Under each arm of a spraying drone hangs a 20 mm tube with two nozzles at its foot. Design the fitting that joins the tube to the arm's clamp.

The clamp offers a flat underside, 18 mm wide, with four M3 threads at ±16 mm along the arm and ±5 mm across it, measured from the tube's axis. A 2 mm slit runs along the middle of this face, and narrows as the clamp is tightened on the arm. The tube hangs square to this face. It has a 3.4 mm cross hole 12 mm from its upper end, running across the arm.

Crop can push a nozzle sideways with 30 N, 336 mm below the clamp. The tube must be replaceable without taking the fitting off. Wet with chemicals all season; 1,800 needed a year.

The shape is a flange with a socket below it, all round one axis, so it is turned from 6061-T6 bar, parted off and drilled in a jig.

The flange is 42 mm across and 4 mm thick. Its screws sit 16.8 mm from the axis, and their 5.5 mm heads still land fully on it. The neck is 25 mm, which leaves about 1.5 mm beside the heads. The flange bridges the clamp's slit, so the clamp is tightened on the arm before these four screws are.

The socket is 20.1 mm in bore and 22 mm deep. A 16 mm hole through the flange leaves a ledge for the tube to stand against, so its height is fixed before the bolt goes in. An M3 cross bolt 16 mm below the clamp meets the tube's hole, and undoing it frees the tube alone.

The neck is weakest at the bolt hole, 320 mm above the push. There 30 N gives 9.6 N m over 723 mm³, or 13 MPa.

CAD program (build123d, mm):

```python
"""Stem head."""

from collections import namedtuple
from build123d import *

BOTH = (1, -1)
CLEAR = {3: 3.4, 4: 4.5, 5: 5.5}  # ISO 273 medium
HEAD_D, HEAD_T, HEAD_NECK, HEAD_LENGTH, HEAD_BOLT, HEAD_PLAY = 42, 4, 25, 26, 16, 0.1
HEAD_SCREWS = [(a * 16, b * 5) for a in BOTH for b in BOTH]
STEM_D = 20
Hole_ = namedtuple("Hole_", "at along d depth")
CUT = Mode.SUBTRACT


def rod(d, start, end, mode=Mode.ADD):
    way = Vector(end) - Vector(start)
    with BuildSketch(Plane(start, z_dir=way)) as disc:
        Circle(d / 2)
    extrude(disc.sketch, way.length, mode=mode)


def drill(holes):
    for hole in holes:
        rod(hole.d, hole.at, Vector(hole.at) + Vector(hole.along) * hole.depth, CUT)


def polygon(points, plane=Plane.XY, r=0):
    if sum(a[0] * b[1] - a[1] * b[0] for a, b in zip(points, [*points[1:], points[0]])) < 0:
        points = points[::-1]
    with BuildSketch(plane) as shape:
        Polygon(*points, align=None)
        if r:
            fillet(shape.vertices(), r)
    return shape.sketch


def turned(profile, at=Plane.XY, mode=Mode.ADD):
    """Revolves (diameter, height) points about the plane's normal."""
    side = Plane(at.origin, at.x_dir, -at.y_dir)
    revolve(polygon([(d / 2, z) for d, z in profile], side), Axis(at.origin, at.z_dir), mode=mode)


def cross_hole(tube_d, z, screw, way):
    return Hole_((way[0] * tube_d / 2, way[1] * tube_d / 2, z), (-way[0], -way[1], 0), CLEAR[screw], tube_d + 2)


HEAD_HOLES = [cross_hole(HEAD_NECK, -HEAD_BOLT, 3, (0, 1)), *[Hole_((x, y, 0), (0, 0, -1), CLEAR[3], HEAD_T + 2) for x, y in HEAD_SCREWS]]

seat = STEM_D + HEAD_PLAY
with BuildPart() as piece:
    turned([(STEM_D - 4, 0), (HEAD_D, 0), (HEAD_D, -HEAD_T), (HEAD_NECK, -HEAD_T), (HEAD_NECK, 0.8 - HEAD_LENGTH), (HEAD_NECK - 1.6, -HEAD_LENGTH),
            (seat + 1, -HEAD_LENGTH), (seat, 0.5 - HEAD_LENGTH), (seat, -HEAD_T), (STEM_D - 4, -HEAD_T)])
    drill(HEAD_HOLES)

result = piece.part
```
